A small driver board has to stand on a bare aluminium plate without its solder joints touching the metal. Please design the piece that goes between them.

The board is 30 x 40 mm and 1.6 mm thick. From its centre, its only two screws are at x −11, y ±15.5 mm. They are M3 x 8 and go through your piece into tapped holes in the plate, which is 3.42 mm thick; they should use all of that thread but not stand out behind. Behind the board the plate has a round opening of 21 mm, with its centre at x 5.5, y 0, so it reaches 1 mm past the board's edge on the side without screws. Sockets sit on both long sides, with their centres as near as 4 mm to the edge. Plugs are pushed into them by hand, also on the side that has no screws, and the board must not rock or bend. We need 60 a year.

The piece must insulate, so it is acetal, and it is flat, so it is cut from sheet by laser.

Thickness follows from the screw: 8 mm less 1.6 of board and 3 of tray leaves 3.4 mm in the plate's thread.

With both screws on one side, two loose spacers would let the far side dip whenever a plug is pushed home. I make the tray a frame instead, with the board's own outline and a rim 2.5 mm wide that bears the board all round. The rim ends 1.5 mm short of the nearest sockets' centres, and the middle is open for the solder joints. Round each screw the frame grows into a 7.5 mm pad with a 3.4 mm hole, so the screw clamps on solid material.

On the side without screws the rim bridges the plate's opening, over 15.7 mm at most. As a beam of 2.5 x 3 mm resting on its two ends, with 2800 N/mm² for acetal, it would sink 0.2 mm under a push of 40 N in the middle. The board lies on it and takes most of that load, so the real dip is smaller still.

The model, in OpenSCAD:

```openscad
// Board tray.

$fn = 96;

CLEAR_3 = 3.4;
DRIVER_BOARD = [30, 40];
DRIVER_HOLES = [[-11, -15.5], [-11, 15.5]];
TRAY_T = 3;

module discs(d, centres) {
    for (c = centres)
        translate(c) circle(d = d);
}

module rounded_rectangle(size, r) {
    offset(r = r)
        square([size[0] - 2 * r, size[1] - 2 * r], center = true);
}

// It bears the board's rim, so that the plugs can be pushed home.
module tray_outline() {
    w = DRIVER_BOARD[0];
    length = DRIVER_BOARD[1];
    rim = 2.5;

    difference() {
        union() {
            difference() {
                rounded_rectangle([w, length], 1);
                rounded_rectangle([w - 2 * rim, length - 2 * rim], 1);
            }
            discs(7.5, DRIVER_HOLES);
        }
        discs(CLEAR_3, DRIVER_HOLES);
    }
}

linear_extrude(TRAY_T) tray_outline();
```
